A laser head, built 3,000 times a year, needs a tube that carries its focusing lens and a changeable window. The tube screws up into an M12 x 1 thread, 7 mm deep, in a flat face, and that face is the datum; the flat side of the lens must stand 15.5 mm below it, facing down, so that the focus falls 44 mm below. The lens is 12 mm across, with a 1.5 mm rim and a convex top that rises 1.2 mm more, and the beam needs 8 mm clear; the window sits in a ring with an M14 x 1 thread 5.5 mm long and a head 18 mm across, which closes the lower end 24 mm below the datum and is removed by the user when smoke has fouled it.

Everything here is round and must share one axis, so the tube is turned from aluminium 6061-T6 and anodised black. The lens's seat and the ring's thread are cut in one chucking, the upper thread in a collet.

The body is 18 mm across, like the ring's head, and 24 mm long to its shoulder. A relief behind the upper thread lets that shoulder pull up flat against the datum face, which sets the lens's height.

The lens goes in from below, into a bore with 0.1 mm of play, and is glued. Its convex side meets a turned edge 11.4 mm across, which touches it all round and centres it. Above that an 8 mm bore passes the beam.

The M14 thread is 7 mm long, so the ring's head closes before its thread runs out. The ring ends 3 mm below the lens and never touches it. But ring and tube unscrew the same way, and a ring stuck with smoke could take the tube, and the lens with it, off the datum face. So the upper thread goes in with medium thread locker, and the ring's thread stays dry.

CAD program (FreeCAD, mm):

```python
"""Lens tube. Its lower end lies on z = 0 and its shoulder, which meets the datum face, on z = 24. SINK_Z, TUBE_Z and LENS_Z are heights above the laser head's lower end, 8 below the tube."""

import FreeCAD as App
import Part
from FreeCAD import Vector

EDGE = 0.5
SINK_Z = 50
OPTICS_H = 18
TUBE_D = 18
TUBE_Z = 8
TUBE_THREAD = (12, 5.5)
LENS_D = 12
LENS_Z = 16.5
RING_D = 14
RING_L = 5.5
TUBE_L = SINK_Z - OPTICS_H - TUBE_Z


def turned(profile):
    """Half of a round piece's section, (radius, z), ready to revolve."""
    points = [Vector(r, 0, z) for r, z in profile]
    return Part.Face(Part.makePolygon(points + points[:1]))


BEAM_D = 8
LENS_RIM = 1.5
RELIEF = 1.5
LENS_SEAT = LENS_Z - TUBE_Z + LENS_RIM
TUBE_TAPPED = RING_L + 1.5
TUBE_PROFILE = [(RING_D / 2, 0), (TUBE_D / 2 - EDGE, 0), (TUBE_D / 2, EDGE), (TUBE_D / 2, TUBE_L), (TUBE_THREAD[0] / 2 - 0.7, TUBE_L), (TUBE_THREAD[0] / 2 - 0.7, TUBE_L + RELIEF),
                (TUBE_THREAD[0] / 2, TUBE_L + RELIEF), (TUBE_THREAD[0] / 2, TUBE_L + TUBE_THREAD[1] - 0.7), (TUBE_THREAD[0] / 2 - 0.7, TUBE_L + TUBE_THREAD[1]), (BEAM_D / 2, TUBE_L + TUBE_THREAD[1]),
                (BEAM_D / 2, LENS_SEAT + 1.5), (LENS_D / 2 - 0.3, LENS_SEAT + 1.5), (LENS_D / 2 - 0.3, LENS_SEAT + 0.12), (LENS_D / 2 + 0.05, LENS_SEAT + 0.12), (LENS_D / 2 + 0.05, TUBE_TAPPED + 1.6),
                (RING_D / 2 - 0.5, TUBE_TAPPED + 1.6), (RING_D / 2 - 0.5, TUBE_TAPPED), (RING_D / 2, TUBE_TAPPED)]

tube = turned(TUBE_PROFILE).revolve(Vector(0, 0, 0), Vector(0, 0, 1), 360)

result = tube
Part.show(result)
```
